Two charging leads, each 4 mm across, run from a contact on the right side of a slurry tank to the front of it, and must stay dry on the way through. Measured from the tank's front face, its centreline and its top, the leads enter the right wall 600 mm back, 417 out and 50.5 down. At the front they must come out beside a control box that reaches 120 mm from the centreline, with room for a push-in edge bush.

One baffle stands in the way, 285 mm back; its opening spans 70 to 370 mm right of centre and 32 to 242 down. Slurry covers the whole route when the tank is full. The leads are pulled through by hand after welding. 150 a year.

Pulled leads want few bends and room to spare, so I use a single 90 degree bend on a 45 mm radius and stay at the entry's height all the way. The pipe is 17.2 × 1.6 mm in 304 stainless. Its 14 mm bore takes the two leads side by side, 8 mm, and an edge bush as well.

The long leg runs 142 mm right of centre. There it passes through the baffle's opening without touching it, and comes out 13 mm clear of the control box. One unbroken pipe leaves only the two wall welds to keep tight.

The side end is flush with the tank's outer face, so nothing stands out behind the contact. The front end projects 12 mm, for the weld and the bush.

The part in CadQuery (millimetres):

```python
"""Charge conduit. The tank's centreline is x = 0 and its right side is at -x; its front face lies at y = -455, with +y to the rear, and its top at z = 472."""

import cadquery as cq

TANK_HALF = 417
TANK_FRONT = -455
PIPE_OUT = 12
PIPE_R = 45
CHARGE_D = 17.2
CHARGE_WALL = 1.6
CHARGE_X = -142
CHARGE_Z = 421.5
SHOE_Y = 145

path = (
    cq.Workplane("XY", origin=(0, 0, CHARGE_Z))
    .moveTo(-TANK_HALF, SHOE_Y)
    .lineTo(CHARGE_X - PIPE_R, SHOE_Y)
    .tangentArcPoint((CHARGE_X, SHOE_Y - PIPE_R), relative=False)
    .lineTo(CHARGE_X, TANK_FRONT - PIPE_OUT)
    .wire()
    .val()
)

result = (
    cq.Workplane("YZ", origin=(-TANK_HALF, SHOE_Y, CHARGE_Z))
    .circle(CHARGE_D / 2)
    .circle(CHARGE_D / 2 - CHARGE_WALL)
    .sweep(path)
)
```
